In each front leg of a six-legged robot, a block slides 12 mm up and down and carries the thigh's upper pivot. Please design that block; two are needed a year.

Measure from the air cylinder's rod axis. The rod is 5 mm thick and pushes with up to 270 N through an M4 nut, 6 × 9 × 7 mm, which must float across the rod. With the rod right out, the nut's middle is 7 mm short of the pocket's far end. Two fixed 5 mm guide rods run parallel to it, 18 mm to each side and 2 mm outboard. They take lined bushes 7 mm in diameter and 5 mm long.

The thigh turns on a 6 mm pressed pin that points outboard from the middle of the block. Its bush bears on your outer face, 20 mm from the axis, and the thigh pulls 26 mm from the axis. A second cylinder, which swings the leg, also loads the pin there sideways, across the travel, with up to 390 N.

The pocket leaves 50 mm across and 17 mm along the travel, and is open 15 mm inboard of the axis. Two screw heads, 5.7 mm across and 1.7 mm high, stand on its end wall 9.5 mm either side of the axis; a key has to reach them.

The thigh pulls well outboard of the rod, so the block tries to tip on its guides. I use nearly all the length there is, 16 mm, with a bush at each end of both guide holes. Their centres are then 11 mm apart. At 270 N each bush bears 270 × 26/11/2 = 320 N. The sideways 390 N acts 24 mm outboard of the guides, which are 36 mm apart: it adds 390 × 24/36/2 = 130 N in the same direction, and 390/4 = 98 N square to it. The worst bush then bears 460 N, or 18 MPa on 5 × 5 mm, which is light for a lined bush.

The block is milled from 7075-T6, 46 mm wide. That leaves 1.5 mm of wall outside the bush holes. The pin's seat is 9 mm deep in the middle of the outer face, with a side hole for trapped air.

The nut drops into a slot from the inboard face. It is held closely along the rod and has 0.3 mm each side across it. The rod reaches it through a 5.4 mm hole, which stops the rod first, so the true float is 0.2 mm each way.

Shallow 6.2 mm recesses swallow the screw heads, and 3.4 mm holes carry on through for the key. Two 9 mm holes beside the pin take out metal that carries little.

The model, in OpenSCAD:

```openscad
/* Front cross slide. x runs across the block, y down along the rod's axis, away from the cylinder, and z outboard; the origin is on that axis, midway along the block.
u, v and w are the same directions in the leg. There v = 0 lies 7 mm beyond the pocket's far end, and the places of pocket, slide and nut count from it. */

$fn = 96;
eps = 0.2;

SIDES = [-1, 1];
M3_CLEAR = 3.4;
STROKE = 12;
CROSS_SCREW_U = 9.5;
ROD_CLEAR = 5.4;
CROSS_POCKET = [25, -36, -7];  // half length, from, to
DRIVER_D = 6.2;
CROSS_GUIDE = [18, 2];
LINER_D = 7;
FRONT_CROSS_SLIDE_W = 46;
CROSS_SLIDE_FOOT = -3.5;
SLIDE_GAP = 0.5;
SLIDE_R = 2;
CROSS_VOID_D = 9;  // lightening holes, under the top
CROSS_VOID_DROP = 6;
NUT_L = 6;  // each rod ends in a nut that floats in its slide
NUT_W = 9;
NUT_H = 7;
NUT_R = 1.6;
NUT_PLAY = 0.06;  // along the rod
NUT_FLOAT = 0.3;  // across it
CROSS_NUT_OUT = -14;  // its place with the cross rod right out
SLIDE_TOP = 20;
CROSS_OUT = -15.5;
PIVOT_D = 6;
SEAT_LEAD = 0.3;
GUIDE_LEAD = 0.3;
PIN_SEAT = 9;
VENT_D = 2;

// What the stroke leaves of the pocket, less a gap at each end.
length = CROSS_POCKET[2] - CROSS_POCKET[1] - STROKE - 2 * SLIDE_GAP;
nut = CROSS_NUT_OUT - CROSS_OUT;

module rounded_rectangle(x, y, r) {
    offset(r = r) square([x - 2 * r, y - 2 * r], center = true);
}

// A hole up along z from the origin, with a 45 degree lead-in.
module hole(d, depth, lead = 0) {
    translate([0, 0, -eps]) {
        cylinder(d = d, h = depth + eps);
        if (lead > 0)
            cylinder(r1 = d / 2 + lead + eps, r2 = d / 2, h = lead + eps);
    }
}

// Places a hole in the face towards the cylinder, to run along y.
module from_cylinder(u, w) {
    translate([u, -length / 2, w]) rotate([-90, 0, 0]) children();
}

// Seats for the lined bushes.
module guide_holes() {
    for (side = SIDES) {
        from_cylinder(side * CROSS_GUIDE[0], CROSS_GUIDE[1])
            hole(LINER_D, length + eps, GUIDE_LEAD);
        translate([side * CROSS_GUIDE[0], length / 2, CROSS_GUIDE[1]])
            rotate([90, 0, 0]) hole(LINER_D, 2 * GUIDE_LEAD, GUIDE_LEAD);
    }
}

// Two shallow holes take the heads of the cylinder's screws, and a key reaches these through the slide.
module screw_holes() {
    for (side = SIDES)
        from_cylinder(side * CROSS_SCREW_U, 0) {
            hole(M3_CLEAR, length + eps);
            hole(DRIVER_D, 2);
        }
}

// A pivot pin is pressed to the floor of its seat. The air leaves by a hole from the side.
module pin_seat() {
    translate([0, 0, SLIDE_TOP]) rotate([180, 0, 0]) hole(PIVOT_D, PIN_SEAT, SEAT_LEAD);
    from_cylinder(0, SLIDE_TOP - PIN_SEAT + VENT_D) hole(VENT_D, length / 2);
}

module cross_nut_slot() {
    translate([0, nut, CROSS_SLIDE_FOOT - eps])
        linear_extrude(NUT_H + NUT_FLOAT + eps)
            rounded_rectangle(NUT_W + 2 * NUT_FLOAT, NUT_L + NUT_PLAY, NUT_R);
}

difference() {
    translate([0, 0, CROSS_SLIDE_FOOT])
        linear_extrude(SLIDE_TOP - CROSS_SLIDE_FOOT)
            rounded_rectangle(FRONT_CROSS_SLIDE_W, length, SLIDE_R);

    cross_nut_slot();
    guide_holes();
    from_cylinder(0, 0) hole(ROD_CLEAR, length / 2 + nut - NUT_L / 2 + 0.5);
    screw_holes();
    for (side = SIDES)
        from_cylinder(side * FRONT_CROSS_SLIDE_W / 4, SLIDE_TOP - CROSS_VOID_DROP)
            hole(CROSS_VOID_D, length + eps);
    pin_seat();
}
```
